Design the shield that keeps hands and falling particles off the top wafer in an open frame rack. Measure from the rack's centre, x toward the mouth, and z from the underside of the bridge that carries the shield.

The bridge covers x −43 to 65 and has M3 threads at x −22 and 44, y ±48. The side walls' inner faces are at y ±99; the rack ends at x ±106. The wafer is 150 mm across, centred at x −1, y 0, with its face at z −9.5. Near one front corner an upright wire swings about x 93, y 104, sweeping a radius of 25.5 mm through the shield's height.

A hand may press anywhere on it with 100 N and must not reach the wafer. It sees washing at 50 °C. Quantity: 600 a year.

A flat sheet does this job, and laser cutting needs no tool at 600 a year. I take 1.5 mm 6061-T6, deburred and anodised, which leaves 8 mm above the wafer. I estimate that 100 N on the rear edge, 84 mm behind the nearest screws, sinks it at least 5 mm there and less over the wafer; that is to be tested.

The sheet is 212 mm long, as long as the rack, and 197 mm wide, 0.5 mm clear of each wall. One front corner is cut away from x 65 and y 68. The wire comes no nearer than x 67.5 and y 78.5, so it passes freely. The cut's inner corner is about 95 mm from the wafer's centre, so all of the wafer stays covered.

Corners are rounded to R2. The 3.8 mm holes give the M3 screws room to find their threads.

The part in OpenSCAD (millimetres):

```openscad
// Cover. Its underside lies at z = 0, which is 1.5 below the underside of the bridge.

$fn = 96;

LENGTH = 212;
BRIDGE_X = 11;
BRIDGE_W = 108;
NOTCH_X = BRIDGE_X + BRIDGE_W / 2;
COVER_W = 197;
COVER_T = 1.5;
COVER_R = 2;
COVER_CUT_Y = 68;  // the corner is cut away for the wire's swing
COVER_SCREWS = [for (s = [-1, 1], t = [-1, 1]) [s * 33, t * 48]];
COVER_HOLE_D = 3.8;

eps = 0.01;

module cover_outline() {
    // inner corner, then outer corners
    offset(r = -COVER_R) offset(delta = COVER_R)
        offset(r = COVER_R) offset(delta = -COVER_R)
            difference() {
                square([LENGTH, COVER_W], center = true);
                translate([NOTCH_X, COVER_CUT_Y])
                    square([LENGTH, COVER_W]);
            }
}

module cover() {
    difference() {
        linear_extrude(COVER_T)
            cover_outline();
        translate([BRIDGE_X, 0, -eps])
            for (p = COVER_SCREWS)
                translate(p)
                    cylinder(d = COVER_HOLE_D, h = COVER_T + 2 * eps);
    }
}

cover();
```
